A lift plate rides on four screws, Tr30x6 right-hand, geared together. Your nut carries one corner of it. Datum is the plate's underside and the screw's axis. The plate rests on the nut with up to 4.7 kN in a hard stop and 2.6 kN while lifting, at 12 mm/s. At the top of the stroke the screw's full thread ends 15 mm below the datum. The plate has a 34 mm hole for the screw, and round it four curved slots for M6 screws on a 58 mm circle, 90° apart, each letting its screw move through 30°. The gears leave each screw at a random angle, yet all four nuts must bear alike, so the nut must fasten at any angle. With the plate fully down, a motor stands 25 mm from one screw's axis, from 34 mm below the datum. The screw is greased. Annual need is 1,200.

Any angle has to work, and the slots give 30° of it. Twelve M6 threads in the flange, 30° apart, give the rest: wherever the nut stops, a thread lies under each slot. The flange is 72 mm across and 12 thick, with 4 mm outside the threads. The body is 44 mm, 3 clear of the motor, and with the flange the nut is 55 long. At the top of the stroke 36 mm of full thread bear, six turns of about 254 mm² each. So 4.7 kN gives 3.1 MPa and lifting 1.7, low for greased bronze on steel. I turn and thread it from phosphor bronze bar, which slides on a steel screw without seizing. Both ends of the bore are chamfered 4 mm, past the thread's root, so that it runs out blunt and leaves no feather edge to break off into the grease.

CAD program (build123d, mm):

```python
"""Lift nut. z = 0 is its lower end, 55 below the plate's underside; the flange is at the top, against the plate."""

import math
from build123d import *

def polar(radius, angle):
    return radius * math.cos(math.radians(angle)), radius * math.sin(math.radians(angle))


def bolt_circle(diameter, count, start=0):
    return [polar(diameter / 2, start + 360 * k / count) for k in range(count)]


SHEET = 2
CHAMFER = 1
LENGTH = 1200
SKIN_LOW = 30
BASE_Z = SKIN_LOW + SHEET
BASE_T = 8
FLOOR = BASE_Z + BASE_T
STROKE = 60
LIFT_BASE_T = 30
LIFT_BASE_TOP = FLOOR + LIFT_BASE_T
GEAR_W = 22
GEAR_HUB = (37, 10)
THREAD_D, THREAD_LEAD, THREAD_CORE, THREAD_PLAY = 30, 6, 23, 0.15  # ISO 2904 Tr30x6
THREAD_CHAMFER = 4  # past the root at both ends of screw and nut, so that the thread runs out blunt
JOURNAL_L = 52
COLLAR = (36, 6)
RELIEF = (22, 14)
SCREW_Z = LIFT_BASE_TOP + GEAR_HUB[1] + GEAR_W - JOURNAL_L
NUT_D, NUT_L, NUT_BORE, NUT_FLANGE, NUT_CIRCLE, NUT_HOLES = 44, 55, 24, (72, 12), 58, 12
NUT_THREADS = bolt_circle(NUT_CIRCLE, NUT_HOLES)
TOWER = (90, 50, 165)
PLATE_Z = LIFT_BASE_TOP + TOWER[2] + STROKE


def through(points, diameter, plane=Plane.XY):
    with Locations([plane * Pos(x, y) for x, y in points]):
        Hole(diameter / 2, LENGTH)


def disc(diameter, low, high, mode=Mode.ADD, plane=Plane.XY):
    with Locations(plane.offset((low + high) / 2)):
        Cylinder(diameter / 2, high - low, mode=mode)


def rims(piece, *circles):
    """The round edges of the given (diameter, z)."""
    return piece.edges().filter_by(GeomType.CIRCLE).filter_by(lambda e: e.is_closed and any(abs(2 * e.radius - d) < 0.01 and abs(e.arc_center.Z - z) < 0.01 for d, z in circles))


def groove_width(radius, inside):
    """The width of the trapezoidal thread's groove at a radius, in the screw or in the nut."""
    beyond = (radius - (THREAD_D - THREAD_LEAD / 2) / 2) * (-1 if inside else 1)
    return THREAD_LEAD / 2 + THREAD_PLAY + 2 * beyond * math.tan(math.radians(15))


def thread_groove(inside):
    """One right-handed turn of that groove, starting on +x at z = 0."""
    low, high = THREAD_CORE / 2, THREAD_D / 2 + 0.5
    points = [(r, 0, s * groove_width(r, inside) / 2) for r, s in ((low, -1), (high, -1), (high, 1), (low, 1))]
    return Solid.sweep(Face(Wire.make_polygon(points)), Wire([Edge.make_helix(THREAD_LEAD, THREAD_LEAD, (low + high) / 2)]), is_frenet=True)


THREAD_START = JOURNAL_L + COLLAR[1] + RELIEF[1]
NUT_PHASE = (SCREW_Z + THREAD_START + THREAD_LEAD / 2 - PLATE_Z + NUT_L) % THREAD_LEAD

with BuildPart() as nut:
    disc(NUT_D, 0, NUT_L)
    disc(NUT_FLANGE[0], NUT_L - NUT_FLANGE[1], NUT_L)
    Hole(NUT_BORE / 2)
    chamfer(rims(nut, (NUT_D, 0), (NUT_FLANGE[0], NUT_L)), CHAMFER)
    chamfer(rims(nut, (NUT_BORE, 0), (NUT_BORE, NUT_L)), THREAD_CHAMFER)
    through(NUT_THREADS, 6)
    with Locations([(0, 0, NUT_PHASE + k * THREAD_LEAD) for k in range(-2, NUT_L // THREAD_LEAD + 1)]):
        add(thread_groove(True), mode=Mode.SUBTRACT)

result = nut.part
```
